- Job: carries the hydraulic power pack inside the body of a pallet truck.
- Datum: the truck's centreline and the floor.
- Power pack: about 15 kg with oil, its centre of mass 71 mm in front of the mounting face. Its foot is 158 x 104 mm and 10 mm thick, centred 300 mm right and 415 mm up. Four 11 mm holes for M10 x 20 screws lie on 136 x 80 mm.
- Structure to join: two upright steel plates, 12 mm thick, whose front edges lie in one plane at 203 to 215 mm and 292 to 304 mm right; and a steel side panel with its inner face at 382 mm.
- Access is from the front only.
- Dry indoor use, with jolts from floor sills.
- 200 a year.

The pack has to hang on structure that offers only two plate edges and a side panel. A flat rectangle of S235, laser-cut and welded to all three, bridges them without folds. It is 179 mm wide, from the inner upright to the panel. The foot ends only 3 mm from the panel, so a 4 mm fillet beside it would keep it from seating: the panel joint gets just two 10 mm beads on the front, one at the plate's top corner and one at its bottom corner.

Nobody can hold a nut behind it, so the four M10 holes are tapped. The screws pass the 10 mm foot and have 10 mm left, which sets the plate at 10 mm, one thread diameter. The load is small: 147 N × 71 mm / 80 mm puts 131 N on the upper pair of screws.

The hole pattern sits 7.5 mm off the plate's middle, because the pack does. All four holes miss the uprights behind. A height of 130 mm leaves 13 mm above and below the foot.

The part in CadQuery (millimetres):

```python
"""Pump plate, drawn flat: X runs right from the centreline, Y up from the floor, and Z forward from the uprights' front edges."""

import cadquery as cq


def grid(width, height, centre=(0, 0)):
    return [(centre[0] + u * width / 2, centre[1] + v * height / 2) for u in (1, -1) for v in (1, -1)]


HALF = 390
PANEL_T = 8
INNER = HALF - PANEL_T
FORK_X = 253.5
BUSH_WALL = 1.5
LUG_T = 12
LEVER_T = 20
BAR_T = 25
END_PLAY = 1.5
LEVER_IN = BAR_T / 2 + BUSH_WALL + END_PLAY
RIB_IN = LEVER_IN + LEVER_T + BUSH_WALL + END_PLAY  # half the gap between the two uprights
FRAME_IN = FORK_X - RIB_IN - LUG_T  # from the centreline to the inner upright
PACK_AT = (300, -275)
PACK_Z = 415
PUMP_PLATE_T = 10
PUMP_PLATE_H = 130
PACK_SCREWS = grid(136, 80, (PACK_AT[0], PACK_Z))


plate = (
    cq.Workplane("XY")
    .moveTo((INNER + FRAME_IN) / 2, PACK_Z)
    .rect(INNER - FRAME_IN, PUMP_PLATE_H)
    .extrude(PUMP_PLATE_T)
    .faces(">Z")
    .workplane(origin=(0, 0, 0))
    .pushPoints(PACK_SCREWS)
    .hole(10)
)

result = plate
```
